- The fixed outer ring of an orbital gear set in an oil motor, clamped between two flat plates.
- Holds seven rollers, 12.7 mm across and 54.96 long, on a 66.4 mm circle, the first straight below the axis. They must turn freely and must not fall inward.
- A star of the same length orbits inside; its tips reach 31.84 mm from the axis.
- Total end play for star and rollers: 0.02 to 0.06 mm.
- Oil at up to 230 bar in the chambers; the star pushes the rollers outward with 59 kN in all, on a side that keeps moving round.
- Reaction torque: up to 1,000 N m.
- Four M10 screws pass on a 104 mm circle at 45°. They also line up the stack.
- Front joint: O-ring 82.5 x 2 in the front plate's own groove, against a flat face on this part.
- Rear joint: O-ring 82.5 x 2 against a flat plate. Leakage must pass through, 38.4 mm above the axis.
- Yearly need: 8,000.

Rollers under a load that circles with the star need a hard seat that keeps its shape. I use 42CrMo4, sand cast, broached, hardened through and ground in the pockets and on the faces. The body is 55 mm long, which leaves 0.04 mm of end play.

Each pocket is 12.72 mm across, 0.02 more than its roller, so that an oil film can form. The cavity between the pockets is 64.2 mm, just clear of the star's tips. The pocket centres lie about 1.1 mm outside that wall, so each pocket wraps more than half round its roller and opens by only 12.3 mm. The roller cannot drop out.

The outline is a 100 mm square with bulging sides, drafted from mid-length towards both faces. It leaves about 10 mm of steel behind the lowest pocket. The screw holes are 10.2 mm, close enough to centre the body. The 6 mm leakage hole runs midway between two pockets, where it has more steel round it.

The model, in build123d:

```python
"""Stator."""

from math import copysign, cos, radians, sin
from build123d import *

GEAR_W = 55
REAR_HALF = 50
SIDE_R = 260
CORNER_R = 15
DRAFT = 1
TIE_CIRCLE = 104
TIE_HOLE = 10.2
GLAND_DEPTH = 1.5
GLAND_W = 2.6
BODY_GROOVE_D = 85
ROLLERS = 7
ROLLER_D = 12.7
ROLLER_CIRCLE = 66.4
CAVITY_D = 64.2
ROLLER_PLAY = 0.02
POCKET_D = ROLLER_D + ROLLER_PLAY
LEAK_D, LEAK_Y = 6, 38.4  # it also drains the O-ring grooves at both faces of the stator
TIES = PolarLocations(TIE_CIRCLE / 2, 4, 45).locations
POCKETS = PolarLocations((ROLLER_CIRCLE - ROLLER_PLAY) / 2, ROLLERS, -90).locations


def polar(r, angle):
    return r * cos(radians(angle)), r * sin(radians(angle))


def half_section(points):
    face = Face(Wire.make_polygon([(r, 0, z) for r, z, *_ in points]))
    for r, z, radius in (point for point in points if len(point) == 3):
        face = face.fillet_2d(radius, face.vertices().sort_by_distance((r, 0, z))[:1])
    return face


def band(inner_d, outer_d, z0, z1):
    return half_section([(inner_d / 2, z0), (outer_d / 2, z0), (outer_d / 2, z1), (inner_d / 2, z1)])


def body_groove(z):
    return band(BODY_GROOVE_D - GLAND_W, BODY_GROOVE_D + GLAND_W, z - GLAND_DEPTH, z)


def body_outline(half):
    """A square with bulging sides and round corners."""
    with BuildSketch() as outline:
        Rectangle(3 * half, 3 * half)
        for angle in range(0, 360, 90):
            with Locations(polar(SIDE_R - half, angle)):
                add(Rot(0, 0, angle) * Face(Wire.make_circle(SIDE_R)), mode=Mode.INTERSECT)
        fillet(outline.vertices(), CORNER_R)
    return outline.sketch


def drafted(outline, parting, *ends, angle=DRAFT):
    """A cast prism that narrows from its parting to each end."""
    plane = Plane.XY.offset(parting)
    with BuildPart() as body:
        for end in ends:
            with BuildSketch(plane):
                add(outline)
            extrude(amount=end - parting)
            sides = body.faces().filter_by(plane, reverse=True).filter_by_position(Axis.Z, *sorted((parting, end)))
            draft(sides, plane, copysign(angle, end - parting))
    return body.part


def cavity_outline(stock=0):
    with BuildSketch() as cavity:
        Circle(CAVITY_D / 2)
        with Locations(POCKETS):
            Circle(POCKET_D / 2 - stock)
    return cavity.sketch


with BuildPart() as stator:
    add(drafted(body_outline(REAR_HALF), GEAR_W / 2, 0, GEAR_W))
    extrude(cavity_outline(), GEAR_W, mode=Mode.SUBTRACT)
    revolve(body_groove(GEAR_W), mode=Mode.SUBTRACT)
    with Locations(TIES):
        Hole(TIE_HOLE / 2)
    with Locations((0, LEAK_Y)):
        Hole(LEAK_D / 2)

result = stator.part
```
